- Job: close a quadcopter's hollow arm from below and form the lower half of its pivot.
- Datum: pivot axis; x toward the motor, z = 0 at the cover's underside, which stands on a 10.2 mm ring of the hull.
- Hull: blind bore, 7.1 mm wide and 1.8 deep, below z = 0.
- Arm, from z = 1 up: 13 mm hub, 9.8 mm beam, 21.2 mm motor cup at x = 76.5. Inside, the hub is 8.6 mm wide, the beam 7.6, the cup 19.
- Arm's screw bosses: (27, 0.9) and (61, 0.9), ends at z = 2.2, for 1.4 x 5 mm screws from below.
- Lamp at x = 47: lens 9 x 3.6 mm with round ends, flush with the underside; its flange and board, 12 x 6.4, fill z = 1 to 3.
- The motor takes blades marked with two ribs; the owner must see which arm they belong to.
- Load: up to about 50 N sideways on the lower pivot, when a hand pushes the open arm against its stop.
- 100,000 a year, outdoors, dry.

A flat 1 mm plate follows the arm's outline, and everything else grows from it. It is moulded in glass-filled nylon because it carries a bearing as well as closing the arm.

The journal is 7 mm wide and 1.65 long, which leaves 0.15 mm under its end. At 50 N it sees 50 / (7 x 1.35) = 5.3 MPa. Its load must reach the arm without working the screws, so an 8.5 mm spigot rises 1.8 mm into the hub with 0.1 mm of play. A shallow ring does the same locating job in the motor cup. The journal is hollow, with a 1.1 mm wall close to the plate's thickness.

The screw heads sink into 1.2 mm counterbores. Raised bosses keep 1 mm of plastic under each head and meet the arm's own bosses. Two cross ribs hold the lamp endways, and its window has 0.1 mm round the lens. Two 0.2 mm ribs on the underside repeat the blades' mark.

The part in build123d (millimetres):

```python
"""Rear left cover."""

from functools import cache
from math import cos, radians, sin, tan
from build123d import *

WALL, ROOF = 1.2, 1.4  # shells
THIN = 1.0  # ribs, covers and inner mouldings
SMALL_CLEAR = 1.7
SMALL_SINK = 3.0
FRONT = (27.8, 18, 31, 23.5, -86.6, 110)
REAR = (29.7, -54.1, 8, -31.4, 88, 180)
ARM_L = 76.5
ARM_W = 9.8
ARM_H = 7.5
ARM_WALL = 1.1
HUB_D, HUB_ROOM, JOURNAL_D, JOURNAL_BORE = 13, 8.6, 7, 4.8
CUP_D = 21.2
CUP_BORE = 19
CUP_BLEND = 3
ARM_SCREWS, ARM_BOSS_Y, ARM_SEAT = (27, 61), -0.9, 1.2
LAMP_X = 47
LAMP_L = 12
LAMP_T = 0.8
LAMP_Z = 2.2
LENS_L, LENS_W = 9, 3.6
LEG_TURN, LEG_TOP, LEG_FOOT = 14, (6, 10.8, 6.4, 2.9), (14.3, 17.7, 5.6, 3.5)  # inner face, outer face, width, width of its channel
LEG_SCREW_R, LEG_SCREW_ANGLE = 7, 60  # two screws beside the leg, between the lobes of the motor's base
LEG_SCREWS = [(ARM_L + LEG_SCREW_R * cos(radians(a)), LEG_SCREW_R * sin(radians(a))) for a in (LEG_SCREW_ANGLE, -LEG_SCREW_ANGLE)]
JOURNAL_PLAY = 0.1
LEAD_IN = 0.3
LOWER_JOURNAL = 1.65
HUB_SPIGOT = 1.8
HAND_MARKS, HAND_MARK = (6.6, 8.4), (0.8, 2.2, 0.2)
MIN_Z = (Align.CENTER, Align.CENTER, Align.MIN)


def outline(corners, z=0):
    """A level face through corners (x, y) or (x, y, radius)."""
    points, bends = [Vector(c[0], c[1], z) for c in corners], []
    for k, (p, corner) in enumerate(zip(points, corners)):
        back, on = points[k - 1] - p, points[(k + 1) % len(points)] - p
        if len(corner) < 3 or not corner[2]:
            bends.append((p,))
            continue
        half = radians(back.get_angle(on)) / 2
        run = min(corner[2] / tan(half), 0.48 * back.length, 0.48 * on.length)
        back, on = back.normalized(), on.normalized()
        bends.append((p + back * run, p + (back + on).normalized() * run * (1 - sin(half)) / cos(half), p + on * run))
    edges = []
    for bend, following in zip(bends, bends[1:] + bends[:1]):
        edges += [Edge.make_three_point_arc(*bend)] if len(bend) > 1 else []
        edges.append(Edge.make_line(bend[-1], following[0]))
    face = Face(Wire(edges))
    return face if face.normal_at().Z > 0 else -face


def discs(spots, d, z):
    return Sketch([Face(Wire.make_circle(d / 2, Plane(origin=(s[0], s[1], z)))) for s in spots])


def bars(spans, z, r=0):
    """Rectangles, each from x0 to x1 and y0 to y1."""
    return Sketch([outline([(x0, y0, r), (x1, y0, r), (x1, y1, r), (x0, y1, r)], z) for x0, x1, y0, y1 in spans])


def arm_plan(z):
    with BuildSketch(Plane.XY.offset(z)) as sketch:
        Circle(HUB_D / 2)
        Rectangle(ARM_L, ARM_W, align=(Align.MIN, Align.CENTER))
        with Locations((ARM_L, 0)):
            Circle(CUP_D / 2)
        fillet([v for v in sketch.vertices() if ARM_L / 2 < v.X < ARM_L], CUP_BLEND)
    return sketch.sketch


def cover_screws(arm):
    return [(x, ARM_BOSS_Y) for x in ARM_SCREWS] + (LEG_SCREWS if arm == FRONT else [])


def hand_marks(x, z):
    width, length, _ = HAND_MARK
    return bars([(x + at - width / 2, x + at + width / 2, -length / 2, length / 2) for at in HAND_MARKS], z)


def leg_section(inner, outer, width, z):
    return Pos(ARM_L, 0) * Rot(0, 0, LEG_TURN) * bars([(inner, outer, -width / 2, width / 2)], z).face()


@cache
def right_cover(arm, marked=False):
    """Closes an arm from below, and carries its lower journal; a front cover carries the leg. marked: its motor takes the marked blades."""
    screws, half = cover_screws(arm), ARM_W / 2 - ARM_WALL - 0.15
    with BuildPart() as cover:
        extrude(arm_plan(0), amount=THIN)
        chamfer(cover.edges().group_by(Axis.Z)[0], 0.4)
        extrude(discs([(0, 0)], JOURNAL_D, 0), amount=-LOWER_JOURNAL)
        chamfer(cover.edges().group_by(Axis.Z)[0], LEAD_IN)
        with Locations((0, 0, THIN)):
            Cylinder((HUB_ROOM - JOURNAL_PLAY) / 2, HUB_SPIGOT, align=MIN_Z)  # it passes the journal's load into the hub
        chamfer(cover.edges().group_by(Axis.Z)[-1], LEAD_IN)
        extrude(discs([(0, 0)], HUB_ROOM - 2 * ROOF, THIN), amount=HUB_SPIGOT, mode=Mode.SUBTRACT)
        with BuildSketch(Plane.XY.offset(THIN)):  # spigot into the cup
            with Locations((ARM_L, 0)):
                Circle(CUP_BORE / 2 - 0.1)
                Circle(CUP_BORE / 2 - 0.1 - THIN, mode=Mode.SUBTRACT)
        extrude(amount=0.8)
        if marked:
            extrude(hand_marks(ARM_SCREWS[0], 0), amount=-HAND_MARK[2])
        extrude(discs(screws, SMALL_SINK + 1.7, THIN), amount=ARM_SEAT)
        extrude(bars([(LAMP_X + d * (LAMP_L / 2 + 0.1), LAMP_X + d * (LAMP_L / 2 + 0.1 + WALL), -half, half) for d in (-1, 1)], THIN), amount=LAMP_Z + LAMP_T - THIN - 0.1)
        if arm == FRONT:
            with BuildPart(mode=Mode.PRIVATE) as leg:
                ends = ((*LEG_FOOT, -arm[2]), (*LEG_TOP, THIN))
                loft([leg_section(inner, outer, width, z) for inner, outer, width, _, z in ends], ruled=True)
                loft([leg_section(inner - WALL, outer - WALL, channel, z) for inner, outer, _, channel, z in ends], ruled=True, mode=Mode.SUBTRACT)  # open toward the body
            add(leg.part)
        Cylinder(JOURNAL_BORE / 2, ARM_H, mode=Mode.SUBTRACT)
        extrude(discs(screws, SMALL_SINK, 0), amount=ARM_SEAT, mode=Mode.SUBTRACT)
        extrude(discs(screws, SMALL_CLEAR, 0), amount=ARM_H, mode=Mode.SUBTRACT)
        with BuildSketch():
            with Locations((LAMP_X, 0)):
                SlotOverall(LENS_L + 0.2, LENS_W + 0.2)
        extrude(amount=THIN, mode=Mode.SUBTRACT)
    return cover.part


piece = right_cover(REAR, marked=True)

with BuildPart() as mirrored:
    add(piece)
    mirror(about=Plane.XZ, mode=Mode.REPLACE)

result = mirrored.part
```
